A desktop robot's controller board needs a wall to stand on, at the back of the body. The wall sits in a space 72 × 60 mm; side walls, floor and top each offer one slot, 12.25 × 3.25 mm, at the middle of that side. From the middle of the space, the board's centre is 8 mm up. The board is 70 × 40 mm, stands 3 mm off the wall's outer face, and has four M3 screws on a 60 × 30 mm pattern, each through a spacer 10 mm across. A servo's lead with a plug 9.8 × 5.7 mm must pass from inside the body to the outside below the board. Fingers push plugs against the board in use. It is assembled without glue, indoors, at 1,500 a year.

The wall is a flat panel with holes, so laser-cut 3 mm birch plywood suits it. One 12 mm tab on each edge goes into the four slots and traps it without screws. The panel is 0.2 mm short at each edge, so it doesn't hold the box open.

The board's lower edge lies 12 mm below the middle. I cut a window 50 × 42 mm whose lower edge is at 24 mm, so a gap 12 mm high stays open under the board and the 5.7 mm plug goes through easily. The window runs on up behind the board, with 4 mm corner radii.

Its width is set by the screws. At 50 mm it leaves strips 10.8 mm wide at the sides, and 3.3 mm of wood between the window and each of the two lower 3.4 mm screw holes. The push on a plug then goes from the spacers round the screws straight into those strips.

The part in OpenSCAD (millimetres):

```openscad
// Body rear.

$fn = 96;

PLY = 3;  // birch plywood
RIM = 3;  // walls stand this far past the plates that they hold
LEAD_IN = 0.5;  // chamfer on each tab
PANEL_TAB = 12;  // tabs of body front and rear
BOLT_HOLE = 3.4;  // clearance for M3
PANEL_GAP = 0.2;  // at edges that no screw draws up
BODY_W = 78;
BODY_H = 72;
BODY_INNER = BODY_W - 2 * PLY;
PANEL_H = BODY_H - 2 * (RIM + PLY);
WINDOW = [50, 42];  // in the rear; the servo's lead leaves through it, under the controller
WINDOW_Z = 33;
WINDOW_R = 4;
CONTROLLER_HOLES = [for (x = [-30, 30], y = [-15, 15]) [x, y]];
CONTROLLER_Z = 44;  // its middle

// Tab through a wall, centred on that wall's inner face, with lead-in corners.
module tab(width) {
    x = PLY;
    y = width / 2;
    corners = [[x, y - LEAD_IN], [x - LEAD_IN, y], [LEAD_IN - x, y], [-x, y - LEAD_IN]];
    polygon([for (s = [1, -1], c = corners) s * c]);
}

module holes(places, d) {
    for (p = places)
        translate(p) circle(d = d);
}

module rounded_rectangle(size, r) {
    offset(r = r)
        square([size[0] - 2 * r, size[1] - 2 * r], center = true);
}

// Front and rear: one tab on each edge.
module body_panel_outline() {
    square([BODY_INNER - 2 * PANEL_GAP, PANEL_H - 2 * PANEL_GAP], center = true);
    for (side = [-1, 1]) {
        translate([side * BODY_INNER / 2, 0]) tab(PANEL_TAB);
        translate([0, side * PANEL_H / 2]) rotate(90) tab(PANEL_TAB);
    }
}

module rear() {
    linear_extrude(PLY)
        difference() {
            body_panel_outline();
            translate([0, WINDOW_Z - BODY_H / 2])
                rounded_rectangle(WINDOW, WINDOW_R);
            translate([0, CONTROLLER_Z - BODY_H / 2])
                holes(CONTROLLER_HOLES, BOLT_HOLE);
        }
}

rear();
```
